Four axes of a machine find home by a fork light barrier. Design the flag that breaks the light: four per machine, 400 a year, one design for all.

The fork's seat is 18 mm from the face that the flag is screwed to. The fork has a 2 mm base and two prongs, whose tips stand 11 mm above the seat, with a 6 mm gap between them and 13.4 mm over their outsides. On two axes the flag passes sideways through the gap; on the other two it comes in end-on, and needs 4 mm in reserve before the fork's base. It is held by two M3 screws, 11 and 17.5 mm from the middle of the gap. There is no load beyond quick starts and stops, and the odd brush of a sleeve.

An angle of 1 mm stainless sheet does the job: laser-cut, bent once and tumbled. It is opaque, needs no coating that could chip into the fork, and springs back from a light touch.

The blade stands 11.5 mm from the mounting face. The prongs' tips are 7 mm away, so it reaches 4.5 mm in between them, and 4.5 mm stays free to the fork's base for the end-on axes. In the 6 mm gap a 1 mm blade has 2.5 mm on either side, enough for loose assembly.

It is 9 mm wide, which covers the light for 9 mm of sideways travel. The foot runs out 22 mm from the blade's middle, with 3.4 mm holes at 11 and 17.5 mm, so the screw heads lie outside the prongs.

The model, in FreeCAD:

```python
"""Home flag. Its blade breaks the beam of a Y or Z home sensor."""

import math

import FreeCAD as App
import Part
from FreeCAD import Vector

CLEARANCE = {3: 3.4, 4: 4.5, 5: 5.5, 8: 9}  # ISO 273, medium


def grid(first, second):
    return [(a, b) for a in first for b in second]


FLAG_T, FLAG_W, FLAG_BLADE, FLAG_FOOT, FLAG_HOLES = 1, 9, 11.5, 22, grid((11, 17.5), (0,))


def folded(blade, foot, width, t, radius):
    """The section of a bent sheet: an upright blade and a foot along +X, with radius inside the bend."""
    y = -width / 2
    left = -t / 2
    outer = radius + t
    cx, cz = left + outer, outer
    k = math.sqrt(0.5)

    a = Vector(left, y, blade)
    b = Vector(left, y, cz)
    c = Vector(cx, y, 0)
    d = Vector(foot, y, 0)
    e = Vector(foot, y, t)
    f = Vector(cx, y, t)
    g = Vector(left + t, y, cz)
    h = Vector(left + t, y, blade)
    outer_mid = Vector(cx - outer * k, y, cz - outer * k)
    inner_mid = Vector(cx - radius * k, y, cz - radius * k)

    curves = [
        Part.LineSegment(a, b),
        Part.Arc(b, outer_mid, c),
        Part.LineSegment(c, d),
        Part.LineSegment(d, e),
        Part.LineSegment(e, f),
        Part.Arc(f, inner_mid, g),
        Part.LineSegment(g, h),
        Part.LineSegment(h, a),
    ]
    return Part.Face(Part.Wire([curve.toShape() for curve in curves]))


flag = folded(FLAG_BLADE, FLAG_FOOT, FLAG_W, FLAG_T, FLAG_T).extrude(Vector(0, FLAG_W, 0))
for x, y in FLAG_HOLES:
    flag = flag.cut(Part.makeCylinder(CLEARANCE[3] / 2, FLAG_T + 2, Vector(x, y, -1)))

result = flag
Part.show(result)
```
